- Takes a thruster's drive from the dry hull into the water; ten a year.
- Heights are from the end of the gearmotor's shaft, with which it is in line.
- Coupling sleeve: 12 mm bore, reaching up to 12.5 mm, with a 4 × 4 × 10 mm key. The joint here must give a little, so that the gearmotor's bearings are not strained.
- Ball bearings: two, 12 × 24 × 6 mm, at 15 to 21 and 29 to 35 mm. The upper one is fitted from above.
- Seal: 12 × 22 × 6 mm, at 37 to 43 mm, with sea water at 0.2 MPa above it.
- Universal joint: 12 mm bore from 47 mm up; the shaft must end below 61 mm. Two opposite M6 cone-point screws at 53.5 mm fix its place.
- 1,000 rpm, 1.35 N m, 2.5 at peak; 0.6 N m of bending from the joint at full tilt.

The bores of joint, seal and bearings make this a 12 mm shaft. Strength does not: 2.5 N m gives 16 × 2,500 / (π × 12³) = 7 MPa. 316 is chosen for the wet end.

The shaft is turned 58.5 mm long and ground on its journals. A 14.5 mm collar, 8 mm long, keeps the bearings apart and locates the shaft. Outside the bearings' 12 mm journals, the diameters differ slightly. The sleeve's end is 11.95 mm, for the play asked there. The seal's track is ground to 11.90 mm and hard-chromed to 11.95, so the upper bearing slides over it without scratching it. The joint's end is 11.97 mm.

A closed keyway, 2.5 mm deep, holds the key. Two opposite conical dimples, 5 mm across, receive the screws, whose points draw the joint to its exact height.

The part in CadQuery (millimetres):

```python
"""Input shaft, from its lower end at z = 0, which lies 1 mm above the end of the gearmotor's shaft."""

import cadquery as cq

TRACK_UNDER = 0.1
PLATE_T = 8
PLATE_TOP = 245
PLATE_BOTTOM = PLATE_TOP - PLATE_T
PIVOT_H = 33
CENTRE = PLATE_TOP + PIVOT_H  # all steering axes meet here
SHAFT_D = 12
SHAFT_START = 13.5
COLLAR_D = 14.5
DIMPLE_D = 5  # cone-point screws draw each yoke to its place on its shaft
YOKE_FIT, TRACK_D, TRACK_OVER = 11.97, SHAFT_D - TRACK_UNDER, 1  # the shafts where they take a yoke and where they take a seal, and how far a track runs on past its seal
JOINT_SCREW = 19.5
GEARHEAD_TOP = 187
DISC_T = 5
DISC_TOP = GEARHEAD_TOP + DISC_T
NOSE_OUT = 3
COLUMN_H = PLATE_BOTTOM - DISC_TOP
COLUMN_TOP = COLUMN_H + PLATE_T + NOSE_OUT
MAIN_BEARING_W = 6
MAIN_SPAN = 8
MAIN_SEAT_TOP = 48
MAIN_LOW = MAIN_SEAT_TOP - 2 * MAIN_BEARING_W - MAIN_SPAN
SLEEVE_Z = GEARHEAD_TOP + 4.5
INPUT_Z, MAIN_KEY = SLEEVE_Z + 14.5, (4, 10, 2.5)
KEYED_D, KEYED_L = 11.95, 13  # the end in the sleeve has play, so that the gearhead's bearings aren't strained
INPUT_L = CENTRE - SHAFT_START - INPUT_Z


def keyseat(key, d, z):
    """A closed keyway in a shaft along Z, facing +X."""
    width, length, depth = key
    return cq.Workplane("YZ", origin=(d / 2 - depth, 0, z)).slot2D(length, width, 90).extrude(d)


def step_down(shaft, *rounds):
    """Takes a shaft along Z down to each (diameter, from, to)."""
    for d, start, end in rounds:
        shaft = shaft.cut(cq.Workplane("XY", origin=(0, 0, start)).circle(d).circle(d / 2).extrude(end - start))
    return shaft


def dimples(shaft, z):
    """The seats of two opposite cone-point screws in a shaft along Z."""
    for s in (-1, 1):
        tip = cq.Vector(s * (SHAFT_D - DIMPLE_D) / 2, 0, z)
        cone = cq.Solid.makeCone(0, DIMPLE_D / 2, DIMPLE_D / 2, tip, cq.Vector(s, 0, 0))
        shaft = shaft.cut(cq.Workplane(obj=cone))
    return shaft


def input_shaft_profile():
    r, low = SHAFT_D / 2, DISC_TOP + MAIN_LOW + MAIN_BEARING_W - INPUT_Z
    return [(0, 0), (KEYED_D / 2 - 0.5, 0), (KEYED_D / 2, 0.5), (KEYED_D / 2, KEYED_L - 1), (r, KEYED_L), (r, low), (COLLAR_D / 2, low), (COLLAR_D / 2, low + MAIN_SPAN),
            (r, low + MAIN_SPAN), (r, INPUT_L - 1), (r - 0.5, INPUT_L), (0, INPUT_L)]


INPUT_KEY_Z, INPUT_DIMPLE_Z = MAIN_KEY[1] / 2 + 1.5, CENTRE - JOINT_SCREW - INPUT_Z
INPUT_TRACK = (DISC_TOP + MAIN_SEAT_TOP - INPUT_Z, DISC_TOP + COLUMN_TOP + TRACK_OVER - INPUT_Z)
INPUT_ROUNDS = [(TRACK_D, *INPUT_TRACK), (YOKE_FIT, INPUT_TRACK[1], INPUT_L)]

shaft = cq.Workplane("XZ").polyline(input_shaft_profile()).close().revolve(360, (0, 0, 0), (0, 1, 0))
shaft = step_down(shaft, *INPUT_ROUNDS)
shaft = shaft.cut(keyseat(MAIN_KEY, SHAFT_D, INPUT_KEY_Z))
shaft = dimples(shaft, INPUT_DIMPLE_Z)

result = shaft
```
